A sprung caster on our indoor robot needs a plate that holds it and slides on two upright posts. Each robot has two, so plan for 40 a year.

Datum: the caster's swivel axis, at its top face.
- Caster plate below: 58 mm square, four M5 screws on a 45 mm square, 2.5 mm thick.
- Posts: 72 mm to each side of the axis. Each runs in a bronze bush with a 13.05 mm press seat 8 mm long and a 20 mm flange on top.
- A 19 mm spring presses on each flange. A 20 mm rubber stop meets the middle after 10 mm of upward travel.

At full travel the caster pushes up with 400 N, through a wheel that trails the swivel axis by 20 mm. At a sill it also takes 60 N sideways at the floor, 100 mm below. Floor dust and some wet cleaning reach it.

All the interfaces lie in one plane, so this is a flat plate cut by laser, with the bush seats reamed and the screw holes tapped. I choose 8 mm 6061-T6. It matches the length of the bush seat and gives the M5 screws ten turns of thread.

The outline is a bar 24 mm wide, which supports the 20 mm flanges, with an 80 mm disc in the middle for the caster's screws. 10 mm fillets join them. The narrow arm begins 27 mm from the post: 200 N × 27 mm / 256 mm³ = 21 MPa.

The sideways force tilts the plate with 6 N m, and the upward push adds 400 N × 20 mm = 8 N m. Each bush takes half of these 14 N m. Beside the 13 mm hole only 11 mm of width is left, and 7 N m there gives about 60 MPa. In the narrow arm the 7 N m add 27 MPa to the 21, which makes 48 MPa. Both are far below yield.

Tumbling takes off the sharp edges, and anodising protects the plate from wet floors.

CAD program (OpenSCAD, mm):

```openscad
// Caster carrier.

$fn = 96;

CASTER_PITCH = 45;
GUIDE_SPAN = 144;
CARRIER_T = 8;
CARRIER_R = 40;
CARRIER_W = 24;
BUSH_SEAT = 13;

function corners(centre, length, width) =
    [for (i = [-1, 1], j = [-1, 1]) [centre[0] + i * length / 2, centre[1] + j * width / 2]];

module holes(d, points, z0 = -1, z1 = CARRIER_T + 1) {
    for (p = points)
        translate([p[0], p[1], z0])
            cylinder(d = d, h = z1 - z0);
}

GUIDES = [[-GUIDE_SPAN / 2, 0], [GUIDE_SPAN / 2, 0]];
CASTER_SCREWS = corners([0, 0], CASTER_PITCH, CASTER_PITCH);

// A bar with round ends, and a disc in its middle.
module guide_plate() {
    linear_extrude(CARRIER_T)
        offset(r = -10) offset(delta = 10) {
            hull()
                for (p = GUIDES)
                    translate(p) circle(d = CARRIER_W);
            circle(CARRIER_R);
        }
}

difference() {
    guide_plate();
    holes(BUSH_SEAT, GUIDES);
    holes(5, CASTER_SCREWS);
}
```
